- First gear of the train to a lapping machine's upper plate. It sits on an upright countershaft that turns at 78 rpm.
- Countershaft seat: 50 mm across. The datum is the top of a clamping collar, 78 mm across, on which the part stands. A shaft shoulder 57 mm across lies 46 mm above it.
- One key, 14 mm wide and 40 mm long with round ends, stands 3.5 mm out of the shaft.
- Mating idler: spur, 48 teeth, module 4, hardened, its axis 144 mm away. Its teeth reach from 4 to 42 mm above the datum.
- Load: 900 N m at the plate's gear of 104 teeth, at most.
- Oil drips on the idler's teeth.
- 40 a year.

The centres of 144 mm at module 4 leave 24 teeth beside the idler's 48. The pinion then carries 900 x 24 / 104 = 208 N m, or 4.3 kN at its 48 mm pitch radius.

Each of its teeth works 4.3 times for every turn of the plate's gear, so it is of C45 with hardened teeth. They are 40 mm wide and overlap the idler's by 1 mm at each end, so a small error in height costs no contact. Bending at the root is about 4300 / (38 x 4 x 0.34) = 83 N/mm².

The body is 46 mm long and fills the space between collar and shoulder. Its ends are turned to 80 mm, below the 86 mm root circle, so the hob runs out freely. A 1 mm radius there, and 0.5 mm in the keyway, keep sharp corners out of the hardening.

The key presses with 8300 / (26 x 3.5) = 91 N/mm², and 14 mm of steel remains between keyway and tooth root.

The model, in FreeCAD:

```python
"""Centre pinion."""

import FreeCAD as App
import Part
from FreeCAD import Vector
from math import acos, cos, degrees, pi, radians, sin, tan


def polar(r, angle):
    return Vector(r * cos(radians(angle)), r * sin(radians(angle)), 0)


def pair(half, middle=0):
    return middle - half, middle + half


KEY_DEPTH = 5.5
KEY_PLAY, KEY_ROOM = 0.02, 0.4  # beside and over a key in its hub
BACKLASH = 0.15  # off each gear's tooth
HOB_TIP = 0.25  # radius, in modules
HARD_CORNER, HUB_FILLET = 0.5, 1  # inside radii of the keyway, and where the hub leaves the gear's faces
CENTRE_PINION = (4, 24)  # module and teeth
CENTRE_PINION_W = 46
CENTRE_FACE_W = 36
COUNTER_KEY = (50, 14, 9)  # shaft, b and h of a DIN 6885 A key on the +x side of its shaft


def tangent_arc(start, tangent, end):
    """An arc that leaves start along the tangent."""
    chord = end - start
    length = chord.Length
    bisector = tangent.normalize() + chord.normalize()
    middle = start + bisector * (length / bisector.Length ** 2)
    return Part.Arc(start, middle, end).toShape()


def teeth(m, z):
    """Involute teeth of 20 degrees, the first on +x."""
    r, slope = m * z / 2, tan(radians(20))
    base, thick = r * cos(radians(20)), pi * r / z - BACKLASH
    root, tip = r - 1.25 * m, r + m
    blend = HOB_TIP * m * z / (z - 12)  # the root fillet that the hob rolls out, wider on a small pinion

    def flank_angle(k, radius, side):
        pressure = acos(min(1, base / radius))
        return 360 * k / z + side * degrees(thick / 2 / r + slope - radians(20) - tan(pressure) + pressure)

    def flank(k, radius, side):
        return polar(radius, flank_angle(k, radius, side))

    def foot(k, side):
        return polar(root, flank_angle(k, root + blend, side) + side * degrees(blend / base))

    def root_fillet(k, side):
        return tangent_arc(foot(k, side), foot(k, side) - foot(k + side, -side), flank(k, base, side))

    def involute(k, side):
        return Part.Arc(*[flank(k, q, side) for q in (base, r, tip)]).toShape()

    edges = []
    for k in range(z):
        edges += [
            root_fillet(k, -1),
            involute(k, -1),
            Part.makeLine(flank(k, tip, -1), flank(k, tip, 1)),
            involute(k, 1),
            root_fillet(k, 1),
            Part.makeLine(foot(k, 1), foot(k + 1, -1)),
        ]
    return Part.Face(Part.Wire(edges))


def disc(d, z0, z1):
    return Part.makeCylinder(d / 2, z1 - z0, Vector(0, 0, z0))


def keyed_bore(key, z0, z1):
    shaft, b, h = key
    top, width = shaft / 2 - KEY_DEPTH + h + KEY_ROOM, b + KEY_PLAY
    keyway = Part.makeBox(top, width, z1 - z0, Vector(0, -width / 2, z0))
    corners = [e for e in keyway.Edges if e.BoundBox.ZLength > (z1 - z0) / 2 and e.CenterOfMass.x > top / 2]
    return disc(shaft, z0, z1).fuse(keyway.makeFillet(HARD_CORNER, corners))


def toothed(gear, z0, z1):
    """A toothed disc."""
    return teeth(*gear).translated(Vector(0, 0, z0)).extrude(Vector(0, 0, z1 - z0))


def hub_roots(gear, hub_d, face):
    """The edges where the hub leaves the gear's faces."""
    return [e for e in gear.Edges if isinstance(e.Curve, Part.Circle)
            and abs(2 * e.Curve.Radius - hub_d) < 1e-3
            and min(abs(e.Curve.Center.z - z) for z in face) < 1e-3]


hub_d, face = 80, pair(CENTRE_FACE_W / 2 + 2, CENTRE_PINION_W / 2)
gear = toothed(CENTRE_PINION, *face).fuse(disc(hub_d, 0, CENTRE_PINION_W)).removeSplitter()
gear = gear.makeFillet(HUB_FILLET, hub_roots(gear, hub_d, face))
gear = gear.cut(keyed_bore(COUNTER_KEY, 0, CENTRE_PINION_W))

result = gear.removeSplitter()
Part.show(result)
```
